A thermal fuse must stay pressed against the hot underside of a kettle, so that it opens at 192 °C if all else fails. This part holds it there for the kettle's life. Taking the hot face as datum, an M3 stud stands 6 mm out of it. The fuse lies on the face in a soft sleeve, 5 mm across and 16 mm long, with its axis 9 mm from the stud's and square to the line between them. A washer 7 mm across and a nut go on the stud. The fuse's leads leave at both ends and must stay free. The fuse carries 230 V, and only the sleeve insulates it from the clip. The face passes 100 °C at every boil, near an element at 160 °C, the place is sometimes damp, and 100,000 are needed a year.

The fuse has to be pushed, not just located, so the part is a spring: tempered steel strip, 0.3 mm thick and 8 mm wide, zinc-flake coated against damp, as electroplating can make tempered steel brittle. A progressive die suits it, with the 3.4 mm stud hole also serving as the pilot. A burr against the fuse could cut the sleeve, which alone keeps 230 V off the clip, so the die's punches enter from the fuse's side and leave their burr on the other.

The foot lies flat under the washer and only starts to bend 4.4 mm from the stud, outside the washer's edge. The strip then rises, crosses over the fuse and comes down on the far side. Under this saddle there is 4.7 mm for a 5 mm fuse, so tightening the nut springs it by 0.3 mm. The sides are 4.9 mm apart and hold the sleeve lightly.

The far leg stops about 1 mm above the hot face, so it cannot bottom and take the force off the fuse. Bends are 1.8 mm inside, six times the strip, because tempered steel cracks in tight ones. At 8 mm wide the saddle leaves both ends of the fuse free.

CAD program (CadQuery, mm):

```python
"""Fuse clip. Its foot lies on the hot face, z = 0, and its saddle springs the fuse against that face.

The stud's axis is x = y = 0, and z points away from the face, which is down in the kettle.
"""

import cadquery as cq

M3_HOLE = 3.4
FUSE_D = 5
FUSE_OFF = 9
CLIP_T, CLIP_W, CLIP_BEND, CLIP_TAIL, CLIP_LIP, CLIP_GRIP = 0.3, 8, 1.8, 4, 3.8, 0.3
CLIP_RISE, CLIP_SPAN = FUSE_D - CLIP_GRIP, FUSE_D - 0.1 + CLIP_T

half = CLIP_T / 2
foot, top, bend = half, CLIP_RISE + half, CLIP_BEND + half
near, far = FUSE_OFF - CLIP_SPAN / 2, FUSE_OFF + CLIP_SPAN / 2

clip = (
    cq.Workplane("XZ")
    # underside, from the tail to the lip; punches enter here, so that the burr is on the upper side, off the sleeve
    .moveTo(-CLIP_TAIL, foot - half)
    .lineTo(near - bend, foot - half)
    .tangentArcPoint((near + half, foot + bend), relative=False)
    .lineTo(near + half, top - bend)
    .tangentArcPoint((near + bend, top - half), relative=False)
    .lineTo(far - bend, top - half)
    .tangentArcPoint((far - half, top - bend), relative=False)
    .lineTo(far - half, top - CLIP_LIP)
    # upper side, back to the tail
    .lineTo(far + half, top - CLIP_LIP)
    .lineTo(far + half, top - bend)
    .tangentArcPoint((far - bend, top + half), relative=False)
    .lineTo(near + bend, top + half)
    .tangentArcPoint((near - half, top - bend), relative=False)
    .lineTo(near - half, foot + bend)
    .tangentArcPoint((near - bend, foot + half), relative=False)
    .lineTo(-CLIP_TAIL, foot + half)
    .close()
    .extrude(CLIP_W / 2, both=True)
)
clip = clip.cut(cq.Workplane("XY").circle(M3_HOLE / 2).extrude(CLIP_T, both=True))

result = clip
```
